- Base of a floor scrubber's brush deck. It is raised and lowered by a stainless post on its middle, with a foot of 44 × 76 mm.
- Datum: the point midway between the brushes; x runs rearward, y sideways.
- Two gear motors stand on top at y ±129. Each weighs 3.8 kg and has a 50 mm spigot 4 deep and four M6 threads on an 80 mm circle, at 45°. Each turns a 254 mm disc brush below with 8 N m.
- A plastic splash guard lies underneath. It has 4.5 mm screw holes at x ±100, y 0 and ±150, and 14 mm passages at x −78, y ±82 for two M10 × 1 water nozzles.
- Chassis stays leave 540 mm across.
- Always wet, with detergent. 400 a year.

This is a flat part with many holes, so it is one laser-cut blank. Constant water and detergent, and a post welded on, point to stainless 304.

The outline is two half circles of 130 mm radius about the motors, joined by straight sides. That covers each brush by 3 mm and makes 518 mm across, inside the 540.

I choose 4 mm for the threads: the guard's M4 screws and the M10 × 1 nozzles cut straight into the plate, with four turns for a nozzle, so there are no loose nuts above a wet brush. It also matches the motors' 4 mm spigots, which sit in 50.5 mm holes. Strength is no issue. A motor with its brush, about 50 N, hangs 91 mm out from the post, and even over only the foot's 44 mm width 4.5 N m makes 39 MPa. The motor screws pass 6.6 mm holes from below.

The model, in CadQuery:

```python
"""Deck plate."""

import math
import cadquery as cq

SIDES = (-1, 1)  # left, right; the right side mirrors the left
PLATE = 4
QUARTERS = (45, 135, 225, 315)
BRUSH_X = -30
BRUSH_Y = 129
DECK_R = 130
BRUSH_PCD = 80
NOZZLE_AT, GUARD_SCREWS = (-108, 82), [(x, y) for x in (-100, 100) for y in (-150, 0, 150)]


def polar(radius, degrees):
    return radius * math.cos(math.radians(degrees)), radius * math.sin(math.radians(degrees))


def circle_of(diameter, angles, z=0.0):
    return [(*polar(diameter / 2, a), z) for a in angles]


def deck_holes(motor, nozzle, screw):
    """Holes of these diameters for both motors, the water nozzles and the guard's screws, as (x, y, diameter)."""
    return [hole for side in SIDES for hole in [(0, side * BRUSH_Y, motor), (NOZZLE_AT[0] - BRUSH_X, side * NOZZLE_AT[1], nozzle)]] + [(*spot, screw) for spot in GUARD_SCREWS]


plate = cq.Workplane("XY").slot2D(2 * BRUSH_Y + 2 * DECK_R, 2 * DECK_R, 90).extrude(-PLATE)
for x, y, d in deck_holes(50.5, 10, 4) + [(x, side * BRUSH_Y + y, 6.6) for side in SIDES for x, y, _ in circle_of(BRUSH_PCD, QUARTERS)]:
    plate = plate.pushPoints([(x, y)]).hole(d)

result = plate
```
